At the end of each arm of a toy quadcopter, one piece carries the motor, gears and rotor. Datum: where the arm's axis meets the rotor's; x outward, z up.

- Arm: 4 mm square tube, its corners rounded by 0.3 mm, ending at x = -33; its two leads come out there and turn up.
- Motor: can 12 x 10 x 25 mm, axis at x = -19.2, face at z = -5, shaft down. It goes in from above with a 5.9 mm pinion fitted, loses 4.5 W and needs air. Its position sets the gear mesh, within a zone 0.14 mm across.
- Wheel: 34.1 mm across, z = -12.8 to -10.3, to be shielded at the sides.
- Rotor bearings: 3 x 6 x 2.5 mm, outer faces at z = -9.1 and 17.5. The wheel's hub below and a collar on the shaft above keep them in.
- Leg: bolts to a face at x = -21 with 1.7 mm screws at y = ±10.4, z = -10.6. Landing load 15 N.
- Rotor: 1.35 N lift, 22 mN m.
- Propeller wash blows down over it.
- 200,000 a year.

Gear centres and a hot motor govern here, so I choose PA6-GF30, which stays stiff when warm, and mould motor seat and bearing seats in one piece.

A deck 1.1 mm thick, 43 mm across, carries a skirt round the wheel. It is opened between spokes to save weight and pass air. An upright tube holds a bearing in each end, in 5.98 mm seats for a light push. Three gussets and a web to the motor's pocket brace it.

Six ribs in the pocket grip the can by 0.04 mm a side over a 3 mm land. Between them a 0.7 mm gap lets the wash cool the can. A 7.4 mm hole in the floor passes the pinion.

The arm's socket is 12 mm deep, with a trough beyond it for the leads. Socket and screw holes face the same way, so one slide forms them all.

The skirt stops at the leg's face, x = -21, and alone would leave wheel and pinion open toward the arm, in a gap 16 mm wide between the two screw ears. A wall closes it, 1.1 mm thick at its root, hung from the pocket's floor down to z = -13.2 and joined to both ears. The pinion reaches x = -22.15, past the ears' faces, so the wall curves round it, 13 mm across, and clears it by 2.4 mm. It is open below, where the can's cooling air leaves.

The model, in build123d:

```python
"""Gear housing."""

import functools
import math
from build123d import *

DRAFT = 1
RIB_DRAFT = 0.6
LEAD_IN = 0.3
ROOT_ROUND, PLAN_ROUND, RIB_END_ROUND = 0.5, 0.7, 0.3  # where a moulded wall stands on another, where ribs meet, and at their ends
DECK_TOP, DECK_WALL, SKIRT_BOTTOM = -8, 1.1, -13.2
DECK_BOTTOM = DECK_TOP - DECK_WALL
GUARD_OUTSIDE, GUARD_OPENING = 43, 33
PINION_GUARD = 13  # across the wall round the pinion; it stands clear between the leg's two lugs
SPOKE_WIDTH, SPOKE_RISE, GUSSET_WALL, GUSSET_TIP = 2.5, 7, 1.3, (14, 0.6)  # the tip's radius and height
POD_SPLIT, EAR_HALF_WIDTH, EAR_INSIDE = -21, 13, 8
EAR_SCREW_Y, EAR_SCREW_Z, EAR_PILOT, EAR_HOLE_DEPTH = 10.4, -10.6, 1.45, 5.5
TUBE_OUTSIDE, TUBE_TOP, TUBE_BORE = 8.5, 17.5, 5.2
WEB_WALL = 1.4
POCKET_WALL, POCKET_TOP, AIR_GAP = 1.3, 10, 0.7  # the rotor's wash runs down this gap round the can
POCKET_RIB, POCKET_RIB_PITCH, POCKET_GRIP, POCKET_LAND, POCKET_STEP = 1.3, 4.6, 0.04, 3, 1.2  # six ribs grip the can over a land, above the steps on which it stands
MOTOR_FACE, PINION_WAY = -5, 7.4  # the motor goes in and out with its pinion on
SOCKET_OUTSIDE, SOCKET_MOUTH, SOCKET_STOP, WIRE_WAY = 6.6, -45, -33, 3
ARM_SIDE = 4
ARM_PLAY = 0.15
ARM_SEAT_ROUND = 0.4  # the most that clears the tube's corners
MODULE = 0.4
PINION_TEETH = 12
GEAR_TEETH = 84
MOTOR_X = -MODULE * (PINION_TEETH + GEAR_TEETH) / 2
GEAR_ROOM = 36
MOTOR_ROUND = 12
MOTOR_FLAT = 10
BEARING_OUTSIDE = 6
BEARING_WIDTH = 2.5
BEARING_SEAT = BEARING_OUTSIDE - 0.02  # a light push; gear and collar keep the bearings in


def slope(degrees):
    return math.tan(math.radians(degrees))


def level(z):
    return Plane.XY.offset(z)


def near(shapes, axis, value):
    """The edges, faces or corners that lie at that value along an axis."""
    return shapes.filter_by_position(axis, value - 0.01, value + 0.01)


def upright(edges):
    """Those of the edges that run up and down."""
    return [edge for edge in edges if abs(edge.tangent_at(0.5).Z) > 0.9]


def turned(*outline):
    with BuildPart() as part:
        with BuildSketch(Plane.XZ):
            Polygon(*outline, align=None)
        revolve(axis=Axis.Z)
    return part.part


def grown(outline, *amounts):
    """An outline moved outward by each amount in turn: out and back rounds its inside corners, in and back the others."""
    with BuildSketch() as moved:
        add(outline)
        for amount in amounts:
            offset(amount=amount)
    return moved.sketch


def drafted(outline, start, end, angle):
    """An outline of lines and arcs drawn from one level to another; its walls lean in by the angle."""
    way = (0, 0, math.copysign(1, end - start))
    prisms = [Solid.extrude(level(start) * face, (0, 0, end - start)) for face in outline.faces()]
    return [prism.draft(prism.faces() - prism.faces().filter_by(Plane.XY), Plane((0, 0, start), z_dir=way), angle) for prism in prisms]


def guard_outline(inset):
    """A circle that runs out along its tangents to the two ears."""
    radius, ear = GUARD_OUTSIDE / 2, Vector(POD_SPLIT, EAR_HALF_WIDTH)
    normal = math.atan2(ear.Y, ear.X) - math.acos(radius / ear.length)
    x, y = (radius - inset) * math.cos(normal), (radius - inset) * math.sin(normal)
    end = POD_SPLIT - 3
    half = y + (end - x) * -math.cos(normal) / math.sin(normal)
    with BuildSketch() as outline:
        with BuildLine():
            ThreePointArc((x, -y), (radius - inset, 0), (x, y))
            Polyline((x, y), (end, half), (end, -half), (x, -y))
        make_face()
    return outline.sketch


def can_outline(grow=0.0):
    """The flat-sided section of the motor's can."""
    with BuildSketch() as outline:
        Circle(MOTOR_ROUND / 2 + grow)
        Rectangle(2 * MOTOR_ROUND, MOTOR_FLAT + 2 * grow, mode=Mode.INTERSECT)
    return outline.sketch


def housing_side_holes():
    """The arm's socket and the pilot holes in the ears, which one slide forms."""
    end = ARM_SIDE + ARM_PLAY
    mouth = end + 2 * (SOCKET_STOP - SOCKET_MOUTH) * slope(RIB_DRAFT)
    with BuildPart() as holes:
        for x, size in ((SOCKET_MOUTH, mouth + 2 * LEAD_IN), (SOCKET_MOUTH + LEAD_IN, mouth), (SOCKET_STOP, end)):
            with BuildSketch(Plane.YZ.offset(x)):
                RectangleRounded(size, size, ARM_SEAT_ROUND)
        loft(ruled=True)
        with BuildSketch(Plane.YZ.offset(POD_SPLIT)):
            with Locations((EAR_SCREW_Y, EAR_SCREW_Z), (-EAR_SCREW_Y, EAR_SCREW_Z)):
                Circle(EAR_PILOT / 2)
        extrude(amount=EAR_HOLE_DEPTH)
    return holes.part


def bearing_seat(z, way):
    """A seat that opens at z and goes up (+1) or down (-1)."""
    mouth = Plane((0, 0, z), z_dir=(0, 0, way))
    with BuildPart() as seat:
        with BuildSketch(mouth):
            Circle(BEARING_SEAT / 2)
        extrude(amount=BEARING_WIDTH)
        with Locations(mouth):
            Cone(BEARING_SEAT / 2 + LEAD_IN, BEARING_SEAT / 2 - 0.1, LEAD_IN + 0.1, align=(Align.CENTER, Align.CENTER, Align.MIN))
    return seat.part


def motor_pocket():
    """The room in the motor's pocket, less the stepped ribs on the can's flats and rounds; they are chamfered at the mouth."""
    land, mouth = MOTOR_FACE + POCKET_LAND, POCKET_TOP - 3 * LEAD_IN
    with BuildSketch() as ribs:
        Rectangle(2 * MOTOR_ROUND, POCKET_RIB)
        with GridLocations(POCKET_RIB_PITCH, 0, 2, 1):
            Rectangle(POCKET_RIB, 2 * MOTOR_ROUND)
        add(can_outline(-POCKET_STEP), mode=Mode.SUBTRACT)
    with BuildSketch() as room:
        add(can_outline(AIR_GAP))
        add(ribs.sketch, mode=Mode.SUBTRACT)
    with BuildPart() as pocket:
        add(drafted(grown(room.sketch, -RIB_END_ROUND, RIB_END_ROUND), DECK_TOP, POCKET_TOP, -RIB_DRAFT))
        loft([level(z) * can_outline(grow) for z, grow in (
            (MOTOR_FACE, -POCKET_GRIP), (land, -POCKET_GRIP), (mouth, (mouth - land) * slope(RIB_DRAFT) - POCKET_GRIP), (POCKET_TOP, 2 * LEAD_IN))], ruled=True)
    return Pos(MOTOR_X, 0, 0) * pocket.part


def gear_room():
    """The room under the deck, between the skirt and the two ears."""
    with BuildSketch() as outline:
        add(guard_outline(DECK_WALL + 0.1))
        with Locations((POD_SPLIT, 0)):
            with GridLocations(0, 2 * (EAR_INSIDE + 5), 1, 2):
                Rectangle(2 * EAR_HOLE_DEPTH + 2, 10, mode=Mode.SUBTRACT)
        Circle(GEAR_ROOM / 2)
    with BuildPart() as room:
        add(drafted(grown(outline.sketch, -PLAN_ROUND, PLAN_ROUND + RIB_END_ROUND, -RIB_END_ROUND), SKIRT_BOTTOM, DECK_BOTTOM, DRAFT))
        fillet(near(room.edges(), Axis.Z, DECK_BOTTOM), ROOT_ROUND)
    return room.part


def pinion_wall():
    """It closes the guard from ear to ear, round the pinion; it joins the ears behind their faces, which it leaves to the leg."""
    with BuildSketch() as outline:
        with Locations((MOTOR_X, 0)):
            Circle(PINION_GUARD / 2)
            Rectangle(2 * PINION_GUARD, 2 * PINION_GUARD, align=(Align.MIN, Align.CENTER), mode=Mode.SUBTRACT)
            Rectangle(DECK_WALL, 2 * EAR_INSIDE + 2)
            Circle(PINION_GUARD / 2 - DECK_WALL, mode=Mode.SUBTRACT)
    return drafted(grown(outline.sketch, PLAN_ROUND, -PLAN_ROUND - RIB_END_ROUND, RIB_END_ROUND), DECK_BOTTOM, SKIRT_BOTTOM, RIB_DRAFT)


def pod_uprights():
    """The bearing tube with its gussets, the motor's pocket, the web that ties the two, and the arm's socket; all still solid."""
    web_end, socket_root = MOTOR_X + MOTOR_ROUND / 2 + AIR_GAP + POCKET_WALL / 2, MOTOR_X - MOTOR_ROUND / 2 + 0.5
    tip, tip_height = GUSSET_TIP
    with BuildPart() as uprights:
        with BuildSketch(level(DECK_BOTTOM)):
            Circle(TUBE_OUTSIDE / 2)
        extrude(amount=TUBE_TOP - DECK_BOTTOM, taper=RIB_DRAFT)
        extrude(Pos(MOTOR_X, 0, DECK_BOTTOM) * can_outline(AIR_GAP + POCKET_WALL), POCKET_TOP - DECK_BOTTOM, taper=RIB_DRAFT)
        with BuildPart():
            with BuildSketch(level(DECK_BOTTOM)):
                with Locations((web_end / 2, 0)):
                    Rectangle(-web_end, WEB_WALL)
            extrude(amount=TUBE_TOP - DECK_BOTTOM - 1, taper=RIB_DRAFT)
            split(bisect_by=Plane((web_end + POCKET_WALL, 0, POCKET_TOP - 1), z_dir=(1, 0, -1)))
        fillet(upright(uprights.edges(Select.NEW)), PLAN_ROUND)
        with BuildPart():
            with BuildSketch(level(DECK_BOTTOM)):
                with PolarLocations((tip + 1) / 2, 3, -90, 270):
                    SlotOverall(tip - 1, GUSSET_WALL)
            extrude(amount=DECK_WALL + SPOKE_RISE, taper=RIB_DRAFT)
            add(turned((0, DECK_BOTTOM), (tip + 1, DECK_BOTTOM), (tip + 1, DECK_TOP + tip_height), (tip, DECK_TOP + tip_height), (GUARD_OPENING / 4, DECK_TOP + SPOKE_RISE / 3),
                       (TUBE_OUTSIDE / 2 - 0.5, DECK_TOP + SPOKE_RISE), (0, DECK_TOP + SPOKE_RISE)), mode=Mode.INTERSECT)
        fillet(upright(uprights.edges(Select.NEW)), PLAN_ROUND)
        with BuildSketch(level(-SOCKET_OUTSIDE / 2)):
            with Locations(((SOCKET_MOUTH + socket_root) / 2, 0)):
                Rectangle(socket_root - SOCKET_MOUTH, SOCKET_OUTSIDE)
        extrude(amount=SOCKET_OUTSIDE, taper=RIB_DRAFT)
        fillet(uprights.edges(Select.NEW), PLAN_ROUND)
    return uprights.part


@functools.cache
def make_gear_housing():
    with BuildPart() as housing:
        # Guard: a spoked deck with a skirt round the main gear
        extrude(level(SKIRT_BOTTOM) * guard_outline(0), DECK_TOP - SKIRT_BOTTOM, dir=(0, 0, 1), taper=DRAFT)
        fillet(near(housing.edges(), Axis.Z, DECK_TOP), 0.8)
        split(bisect_by=Plane.YZ.offset(POD_SPLIT))
        add(gear_room(), mode=Mode.SUBTRACT)
        add(pod_uprights())
        fillet(near(housing.edges(Select.NEW), Axis.Z, DECK_TOP), ROOT_ROUND)
        with BuildSketch(level(DECK_BOTTOM)) as windows:
            Circle(GUARD_OPENING / 2)
            Rectangle(GUARD_OPENING + 1, SPOKE_WIDTH, mode=Mode.SUBTRACT)
            Rectangle(SPOKE_WIDTH, GUARD_OPENING + 1, mode=Mode.SUBTRACT)
            Circle(TUBE_OUTSIDE / 2 + 1, mode=Mode.SUBTRACT)
            with Locations((MOTOR_X, 0)):
                Circle(EAR_INSIDE + 1.5, mode=Mode.SUBTRACT)
            fillet(windows.vertices(), 0.5)
        extrude(amount=DECK_WALL, mode=Mode.SUBTRACT)
        add(pinion_wall())
        # The arm's socket, with a trough that lets the leads out
        trough_end = MOTOR_X - MOTOR_ROUND / 2 - AIR_GAP - POCKET_WALL - PLAN_ROUND
        with BuildSketch(level(-WIRE_WAY / 2)):
            with Locations(((SOCKET_STOP + trough_end) / 2, 0)):
                Rectangle(trough_end - SOCKET_STOP, WIRE_WAY)
        extrude(amount=SOCKET_OUTSIDE, taper=-RIB_DRAFT, mode=Mode.SUBTRACT)
        add(housing_side_holes(), mode=Mode.SUBTRACT)
        add(motor_pocket(), mode=Mode.SUBTRACT)
        with Locations((MOTOR_X, 0, DECK_TOP)):
            Cylinder(PINION_WAY / 2, 2 * DECK_WALL, mode=Mode.SUBTRACT)
        # Bore and bearing seats
        add(bearing_seat(DECK_BOTTOM, 1), mode=Mode.SUBTRACT)
        shoulder = DECK_BOTTOM + BEARING_WIDTH
        with BuildSketch(Plane.XZ):
            Polygon((0, shoulder), (TUBE_BORE / 2 - 0.25, shoulder), (TUBE_BORE / 2, TUBE_TOP - BEARING_WIDTH), (0, TUBE_TOP - BEARING_WIDTH), align=None)
        revolve(axis=Axis.Z, mode=Mode.SUBTRACT)
        add(bearing_seat(TUBE_TOP, -1), mode=Mode.SUBTRACT)
    return housing.part


result = make_gear_housing()
```
